This is the outer half of a closed, greased wheel gearbox for an indoor robot, 100,000 a year. Take the wheel axis as x/y 0/0, x toward the motor, and z outward from the split: the other half brings 2.6 mm screws at −10.7/−10.7, 18/10.7 and 48/−10.7 and 1.9 mm dowels at −11.5/11.5 and 58/−11.5. Inside lie a motor (20.1 mm can, 15.1 mm over flats square to z, 25 long, front at x 37, axis in the split at y 4.1, boss 6.1 mm at both ends, terminals behind at y −2.5 and 10.7, 2 mm wide along z) and 2 mm gear pins at 27.8/−6.2, up to z 11.2, and 15.2/−4.9, up to z 12.2, whose gears end at z 5 and 10. The wheel shaft's 8 mm bush has its flange at z 19.5, its gear thrusts outward at z 10, and a dust plate is screwed on at z 19.7, ±13/0. Soft pads grip the box at y ±16.8; tooth forces reach 29 N.

All but the bush, which is pressed in from outside, goes in from the split, so the case is an open ABS tray, moulded in one pull with walls of about 1.7 mm. It carries the wheel's bush far out, in a nose 11.6 mm across. Eight straight crush ribs grip the bush there, because a drafted bore alone would hold it at one end only.

A ring 10.6 mm across stands 0.2 mm from the output gear and takes the shaft's outward thrust. Bosses do the same for the other two gears and hold their pins. The middle pin has only about 2 mm of seat, so the case is thickened outside over its end.

Two ribs cut to the can's shape hold the motor by its flats, so it can't turn, and a front wall takes its boss. An opening at the end clears its terminals. Standoffs carry the dust plate clear of the tray.

The part in CadQuery (millimetres):

```python
"""Gear case."""

import cadquery as cq
from math import cos, radians, sin, tan

DRAFT, LEAD_IN = 0.6, 0.3  # of bosses, ribs and inner walls; chamfer of seats
SIDES = (1, -1)  # toward the motor (+x) and away from it
PILOT = 2.15
BOSS = 5.4
RIB_T = 1.1
DOWEL_HOLE = 2
CASE_FROM, CASE_TO, CASE_W, CASE_WALL = -16.8, 63.8, 33.6, 1.7
CASE_DEPTH = 10.7
CASE_H = 12.5
COVER_DEPTH = 7.6
NOSE_D, NOSE_Z = 11.6, 19.5
CASE_SCREWS, STANDOFFS = [(-10.7, -10.7), (18, 10.7), (48, -10.7)], [(s * 13, 0) for s in SIDES]  # screws from the other half, and standoffs for the dust plate
CASE_DOWELS, DOWEL_POST, PLATE_REST = [(-11.5, 11.5), (58, -11.5)], 4.2, (48, 0)
FINE, COARSE = 0.6, 0.8  # modules
WORM_TEETH, PINION_TEETH, MIDDLE_TEETH, OUTPUT_TEETH = 24, 12, 30, 28
END_PLAY = 0.2
MIDDLE_ANGLE, FIRST_ANGLE = radians(-18), radians(-5.5)  # from the axle to the middle gear, and on to the worm gear
FIRST_TOP = 5
OUTPUT_Z = 5.2
OUTPUT_W = 4.8
THRUST_D = 10.6  # the output gear runs against a ring of the case; outside it there is room for the vestige of its gate
WORM_D = 6
WORM_GAP = 0.05
PIN_D = 2
FIRST_PIN_TOP = 11.2
MIDDLE_PIN_TOP = 12.2
BUSH_D = 8
BUSH_SEAT = 4
GRIP, CRUSH_RIBS, CRUSH_R = 0.1, 8, 0.8  # the crush ribs' interference, number and radius
MOTOR_X = 37
MOTOR_D = 20.1
MOTOR_L = 25
MOTOR_BOSS = 6.1
MOTOR_WINDOW = (17, 3.2)  # for its rear bearing and terminals
MIDDLE_R = COARSE * (PINION_TEETH + OUTPUT_TEETH) / 2
FIRST_R = FINE * (PINION_TEETH + MIDDLE_TEETH) / 2
MIDDLE_AT = (MIDDLE_R * cos(MIDDLE_ANGLE), MIDDLE_R * sin(MIDDLE_ANGLE))
FIRST_AT = (MIDDLE_AT[0] + FIRST_R * cos(FIRST_ANGLE), MIDDLE_AT[1] + FIRST_R * sin(FIRST_ANGLE))
MOTOR_Y = FIRST_AT[1] + (FINE * WORM_TEETH + WORM_D) / 2 + WORM_GAP
GEAR_PINS = [(FIRST_AT, FIRST_PIN_TOP), (MIDDLE_AT, MIDDLE_PIN_TOP)]
PLATE_Z = NOSE_Z + 0.2
GEAR_TOP = OUTPUT_Z + OUTPUT_W


def taper(at, d, tip, root):
    """A drafted boss or core pin along Z: d across at its tip, and wider toward its root."""
    length = abs(root - tip)
    return cq.Solid.makeCone(d / 2, d / 2 + length * tan(radians(DRAFT)), length, cq.Vector(at[0], at[1], tip), cq.Vector(0, 0, root - tip))


def cored(at, d, mouth, end):
    """A drafted hole along Z: d across at its mouth, and narrower toward its end."""
    return taper(at, d - 2 * abs(end - mouth) * tan(radians(DRAFT)), end, mouth)


def lead_in(at, d, mouth, end):
    """The chamfer at the mouth of a bore along Z."""
    return cq.Solid.makeCone(d / 2 + LEAD_IN, d / 2 - LEAD_IN, 2 * LEAD_IN, cq.Vector(at[0], at[1], mouth), cq.Vector(0, 0, end - mouth))


def ribbed(d, end, mouth):
    """A seat along Z for a bush d across: clear and drafted all round, but for the straight crush ribs that grip it."""
    ribs = (
        cq.Workplane("XY", origin=(0, 0, min(end, mouth)))
        .polarArray((d - GRIP) / 2 + CRUSH_R, 180 / CRUSH_RIBS, 360, CRUSH_RIBS)
        .circle(CRUSH_R)
        .extrude(abs(mouth - end))
    )
    return cq.Workplane(obj=taper((0, 0), d + 0.2, end, mouth)).cut(ribs)


def block(at, w, h, r, tip, root, draft=DRAFT, edge=0):
    """A drafted block along Z with round corners: w by h at its tip, whose edge may be rounded, and wider toward its root."""

    def outline(more):
        sketch = cq.Sketch().rect(w + 2 * more, h + 2 * more)
        return sketch.vertices().fillet(r + more) if r else sketch

    grow = abs(root - tip) * tan(radians(draft))
    body = (
        cq.Workplane("XY", origin=(at[0], at[1], tip))
        .placeSketch(outline(0), outline(grow).moved(cq.Location(cq.Vector(0, 0, root - tip))))
        .loft(ruled=True)
    )
    if edge:
        body = body.faces(">Z" if tip > root else "<Z").edges().fillet(edge)
    return body


def case_block(inset, tip, root, edge=0):
    """The gearbox's outline, inset at the split and drafted toward tip."""
    less = inset + abs(tip - root) * tan(radians(DRAFT))
    return block(((CASE_FROM + CASE_TO) / 2, 0), CASE_TO - CASE_FROM - 2 * less, CASE_W - 2 * less, 4 - less, tip, root, edge=edge)


def case_half(depth, height):
    """What case and cover share: a tray with screw bosses and the motor's cradle. It lies toward depth from the split."""
    front = MOTOR_X - 0.1
    ribs = block((front - 0.7, MOTOR_Y + 3.3), 1.2, 16.6, 0, 0, depth)
    for x in (4, 17):
        ribs = ribs.union(block((MOTOR_X + x, MOTOR_Y - 0.3), 1.2, MOTOR_D + 3, 0, 0, depth))
    motor = (
        cq.Workplane("YZ", origin=(MOTOR_X, MOTOR_Y, 0))
        .placeSketch(cq.Sketch().circle(MOTOR_D / 2 + 0.05).rect(MOTOR_D + 1, 2 * COVER_DEPTH, mode="i"))
        .extrude(MOTOR_L)
    )
    motor_boss = cq.Workplane("YZ", origin=(front, MOTOR_Y, 0)).circle(MOTOR_BOSS / 2 + 0.05).extrude(2, both=True)
    ribs = ribs.cut(motor).cut(motor_boss)

    half = case_block(0, height, 0, edge=1.2).cut(case_block(CASE_WALL, depth, 0, edge=0.6)).union(ribs)
    for at in CASE_SCREWS:
        half = half.union(taper(at, BOSS, 0, depth))
    for at in CASE_DOWELS:
        half = half.union(taper(at, DOWEL_POST, 0, depth))
    return half.cut(block((CASE_TO, MOTOR_Y), 2 * CASE_WALL + 1, MOTOR_WINDOW[0], 0, MOTOR_WINDOW[1] * depth / abs(depth), 0, draft=3))


case = (
    case_half(CASE_DEPTH, CASE_H)
    .union(taper((0, 0), NOSE_D, NOSE_Z, CASE_H))
    .union(taper((0, 0), THRUST_D, GEAR_TOP + END_PLAY, CASE_DEPTH))
)
for at in STANDOFFS:
    case = case.union(taper(at, BOSS, PLATE_Z, CASE_H - 1))
case = (
    case.union(block(PLATE_REST, RIB_T, CASE_W / 2, 0, PLATE_Z, CASE_H - 1))
    .union(taper(FIRST_AT, 5, FIRST_TOP + END_PLAY, CASE_DEPTH))
    .union(taper(MIDDLE_AT, 5, GEAR_TOP + END_PLAY, CASE_DEPTH))
    .union(taper(MIDDLE_AT, 4.4, MIDDLE_PIN_TOP + 1.3, CASE_H))  # deepens the seat of the middle gear's pin
    .cut(ribbed(BUSH_D, NOSE_Z - BUSH_SEAT, NOSE_Z))
    .cut(taper((0, 0), BUSH_D + 0.3, NOSE_Z - BUSH_SEAT, GEAR_TOP))
    .cut(lead_in((0, 0), BUSH_D, NOSE_Z, 0))
)
for at, top in GEAR_PINS:
    case = case.cut(taper(at, PIN_D + 0.02, top + 0.4, 0))
for at, z in ((FIRST_AT, FIRST_TOP), (MIDDLE_AT, GEAR_TOP)):
    case = case.cut(lead_in(at, PIN_D + 0.2, z + END_PLAY, CASE_H))
for at in CASE_DOWELS:
    case = case.cut(cored(at, DOWEL_HOLE + 0.05, 0, CASE_DEPTH)).cut(lead_in(at, DOWEL_HOLE, 0, CASE_H))
for at in CASE_SCREWS:
    case = case.cut(cored(at, PILOT, 0, CASE_DEPTH))
for at in STANDOFFS:
    case = case.cut(cored(at, PILOT, PLATE_Z, CASE_H - 0.5))

result = case
```
